One part must keep two floor sensors, an ultrasonic board and a buzzer in place in a small robot's nose. Datum: x from the robot's middle, y rearward from the floor sensors' front faces, z up from the tops of two pillars.
- Pillars: x ±6.8 to ±13.8, y 0.6 to 6.2, each with a 1.75 mm hole, 10 deep, at x ±9.6, y 3.4
- Floor sensor boards: x ±13 to ±27, y 0 to 1.6, top edges at z −0.2; their plugs, at x ±17.5, ±20 and ±22.5, start at y 1.6; any one may be pulled up with 5 N
- Ultrasonic board: back face y −2.4, z −13.6 to 6.4, with components 1.5 mm deep within x ±2 and at x ±10 to ±14; a knock pushes it rearward with 20 N at x 13; in front it meets ribs on the nose's wall, at x ±21.5 to ±24, whose lips reach 0.9 mm over its top corners and keep it from rising while it is held forward
- Buzzer: 12 mm round, top at z −25.8, centre y 1, plugs 2.5 mm wide at x ±3.8
- 300 a year

All four things can be held from above, so this is a bar with three legs, screwed to the pillars with two 2.2 x 9.5 tapping screws.

Two legs, 4 mm wide at x ±7.5, go down between the ultrasonic board and the pillars, beside its components, with 0.1 mm of play on each face. A knock only squeezes them: about 22 N over 2.7 x 11 mm is under 1 MPa. The middle leg, 4.7 mm wide, stands on the buzzer between its plugs.

The bar is 44 mm long and 2 thick, but only 2.1 wide, because the sensors' plugs start right behind it. That is its weak spot. A 5 N pull on the outer plug can bear on the bar's end, 9.6 mm out from the screw's pad: 48 N mm on 1.4 mm³, or 34 MPa. PLA carries that with a margin of only about 1.5, so it should be tested.

It is filament-printed solid, upside down on the bar, with its legs upward and no supports.

The model, in FreeCAD:

```python
"""Sensor keeper. Lies over both floor sensors. Two legs hold the ultrasonic board forward, under the lips of the wall's ribs; the third stands on the buzzer, between its plugs.
The part's z = 0 is the pillars' tops; its y = 0 lies 15 mm behind the floor sensors' front faces. TUB_BOTTOM, FLOOR_TOP, SENSOR_Z, KEEPER_Z and KEEPER_LEG_END are heights above the ground."""

import FreeCAD as App
import Part
from FreeCAD import Vector

TUB_BOTTOM = 14
FLOOR = 2.5
FLOOR_TOP = TUB_BOTTOM + FLOOR
PLAY = 0.2
LEAD_IN = 0.5
CLEAR_D = 2.5
BOSS_R = 2.8
BUZZER_H = 9.6
BUZZER_PINS = 7.6
PCB = 1.6
HOUSING_W = 2.5
SONAR_Y = -19
SONAR_PLAY = 0.1
SENSOR_L = 32
SENSOR_Y = -15
SENSOR_Z = 35.7
KEEPER_Z = SENSOR_Z + SENSOR_L / 2 + PLAY  # its underside, on the pillars between the floor sensors
KEEPER_T, KEEPER_W, KEEPER_FRONT, KEEPER_LEG, KEEPER_LEG_X, KEEPER_LEG_END = 2, 44, -15.7, 4, 7.5, 40
KEEPER_SCREWS, PILLAR_FRONT = [(s * 9.6, -11.6) for s in (1, -1)], -14.4


def block(x0, x1, y0, y1, z0, z1):
    """A box between two corners."""
    return Part.makeBox(x1 - x0, y1 - y0, z1 - z0, Vector(x0, y0, z0))


housings, sonar_back = SENSOR_Y + PCB - PLAY, SONAR_Y + PCB + SONAR_PLAY
keeper = block(-KEEPER_W / 2, KEEPER_W / 2, KEEPER_FRONT, housings, 0, KEEPER_T)
parts = [block(-KEEPER_LEG_X, KEEPER_LEG_X, KEEPER_FRONT, KEEPER_FRONT + KEEPER_LEG, 0, KEEPER_T)]
for x, y in KEEPER_SCREWS:
    boss = block(x - BOSS_R, x + BOSS_R, KEEPER_FRONT, y + BOSS_R, 0, KEEPER_T)
    corners = [e for e in boss.Edges if e.BoundBox.ZLength > KEEPER_T / 2 and e.CenterOfMass.y > y]
    parts.append(boss.makeFillet(1, corners))

end, pillar = KEEPER_LEG_END - KEEPER_Z, PILLAR_FRONT - SONAR_PLAY
profile = [(sonar_back, KEEPER_T), (sonar_back, end + 3 * LEAD_IN), (sonar_back + 2 * LEAD_IN, end), (pillar - LEAD_IN, end),
           (pillar, end + LEAD_IN), (pillar, KEEPER_T)]
for s in (1, -1):
    x = s * KEEPER_LEG_X - KEEPER_LEG / 2
    outline = Part.makePolygon([Vector(x, y, z) for y, z in profile + profile[:1]])
    parts.append(Part.Face(outline).extrude(Vector(KEEPER_LEG, 0, 0)))

key = (BUZZER_PINS - HOUSING_W) / 2 - PLAY
key_end = FLOOR_TOP + BUZZER_H - KEEPER_Z
key_leg = block(-key, key, KEEPER_FRONT, KEEPER_FRONT + KEEPER_LEG, key_end, 0)
parts.append(key_leg.makeChamfer(LEAD_IN, [e for e in key_leg.Edges if e.CenterOfMass.z < key_end + 0.01]))

keeper = keeper.multiFuse(parts).removeSplitter()
for x, y in KEEPER_SCREWS:
    keeper = keeper.cut(Part.makeCylinder(CLEAR_D / 2, KEEPER_T + 2, Vector(x, y, -1)))

result = keeper
Part.show(result)
```
